Design the finger lift for a jewelry box lid. It is fixed to the rim in the middle of the lid's front, and there is no catch.

From the outside in, the lid's front is 1.2 mm of hide, 12 mm of plywood and 0.6 mm of suede. The rim also has 0.6 mm of suede on it, which may be cut away here, and the wood may be let in by up to 1.5 mm. The hide's edge is level with this suede, and may be notched down to the floor of the recess in the wood. The lift must cover the rim's full depth where the suede is cut away.

When the lid is shut, this part rests on the base's suede rim and keeps the two suede rims 0.4 mm apart. Lifting takes about 3 N, but a hand may press on it with 32 N, towards the lid. It may project 8 mm at most. It should match polished brass hinges, feel smooth and resist tarnish from fingers. 300 a year.

Brass C260 sheet matches the hinges. At 2 mm thick, the tab sits 1 mm deep in the wood, passes the 0.6 mm suede and stands 0.4 mm proud, which sets the gap between the rims.

It is 53 mm wide, enough for two fingers, and 19 mm deep: 13.8 mm across the covered rim, 5 mm in front for the finger and 0.2 mm past the inner suede.

With 32 N at the front edge, 6.2 mm from the wood, the stress is 32 x 6.2 / (53 x 2² / 6) = 5.6 MPa, which is low for brass.

Two countersunk 2 mm screws, 30 mm apart, hold it. The countersinks are 4.3 mm wide, so the heads lie 0.15 mm below the face that lands on the suede. That face's outer edges, where the finger lifts, are rounded to 1 mm.

The blank is cut from sheet, milled, tumbled and polished. A 20 µm varnish slows tarnish.

CAD program (CadQuery, mm):

```python
"""Tab, upside down: z = 0 lies on the lid's wood, and the upper face lands on the base's suede."""

import cadquery as cq

TAB_W = 53
TAB_D = 19
TAB = 2
TAB_EDGE = 1
TAB_CORNER = 1.2
TAB_SCREWS = [(-15, 0), (15, 0)]
HEAD = 4
SCREW_HOLE = 2.2
SINK = 0.15  # the heads lie that far below the face that lands on the suede
COUNTERSINK = HEAD + 2 * SINK

result = (
    cq.Workplane("XY")
    .box(TAB_W, TAB_D, TAB, centered=(True, True, False))
    .edges("|Z")
    .fillet(TAB_CORNER)
    .faces(">Z")
    .edges()
    .fillet(TAB_EDGE)
    .faces(">Z")
    .workplane()
    .pushPoints(TAB_SCREWS)
    .cskHole(SCREW_HOLE, COUNTERSINK, 90)
)
```
